Lamps and cameras clamp along a pair of straight bars under a drone, and the clamps fit a 15 mm square. Each bar hangs from two cross tubes, 430 mm ahead of and behind its middle, by M4 screws that go up into a fixed block 33 mm to either side of each tube; the tubes bear on the bar's top, and the blocks stop 0.5 mm above it. It carries 1.5 kg, which a hard landing at 22 g turns into 324 N, at worst midway between the tubes. The shop needs 80 a year, for outdoor use.

The clamps fix the outside, so only the wall and the length are mine. Square 6061 tube of 15 × 15 × 1.5 has a section modulus of 332 mm³. The worst landing gives 324 × 0.86/4 = 70 N m at mid-span, and the bar's own 0.22 kg/m adds 4 N m at 22 g: 74 N m, or 223 MPa. That is just under yield, about 240 MPa, and no hole lies there. A solid bar would be stronger, but 2.8 times as heavy.

The tube is sawn to 956 mm, 15 mm beyond the outer screws. A screw through both walls would crush it. So each M4 clamps only the upper wall, through a 4.5 mm hole, and its head goes in through an 8 mm hole in the lower wall. The heads then stay inside the bar, and no clamp catches on them. But the tube bears on the bar between the screws and the gap under the block is open, so the screws bend the bar. At the usual 3 N m an M4 pulls about 3.75 kN, 33 mm from the tube: 124 N m, where the bar yields at 80. So the screws are tightened to only 1 N m, with thread locker: 1.25 kN, 41 N m and 124 MPa. That is enough: the two at a tube press the bar to it with 2.5 kN, and the worst landing pulls it away with at most 370 N, the bar's own weight included. The holes are drilled in a jig.

The part in FreeCAD (millimetres):

```python
"""Payload rail."""

import FreeCAD as App
import Part
from FreeCAD import Vector

TUBE_Y = 430
KEEL_L = 956
RAIL_W = 15
RAIL_WALL = 1.5
SADDLE_SCREW_AT = 33  # M4, tightened to 1 N m only: the tube bears on the bar between them, and 3 N m would bend it
CLEAR = {3: 3.4, 4: 4.5, 5: 5.5, 6: 6.6, 8: 9, 10: 11, 12: 12.5}
CAP_HEAD = {3: 5.5, 4: 7, 5: 8.5, 6: 10, 8: 13, 10: 16}
SADDLE_HOLES = [y + s * SADDLE_SCREW_AT for y in (-TUBE_Y, TUBE_Y) for s in (-1, 1)]
RAIL_HOLES = [(y, CLEAR[4], CAP_HEAD[4] + 1) for y in SADDLE_HOLES]
width = RAIL_W
height = RAIL_W
wall = RAIL_WALL
holes = RAIL_HOLES

outer = Part.makeBox(width, KEEL_L, height, Vector(-width / 2, -KEEL_L / 2, -height / 2))
inner = Part.makeBox(
    width - 2 * wall,
    KEEL_L,
    height - 2 * wall,
    Vector(-width / 2 + wall, -KEEL_L / 2, -height / 2 + wall),
)
part = outer.cut(inner)
for y, upper, lower in holes:
    part = part.cut(Part.makeCylinder(upper / 2, height, Vector(0, y, 0)))
    part = part.cut(Part.makeCylinder(lower / 2, height, Vector(0, y, -height)))

result = part
Part.show(result)
```
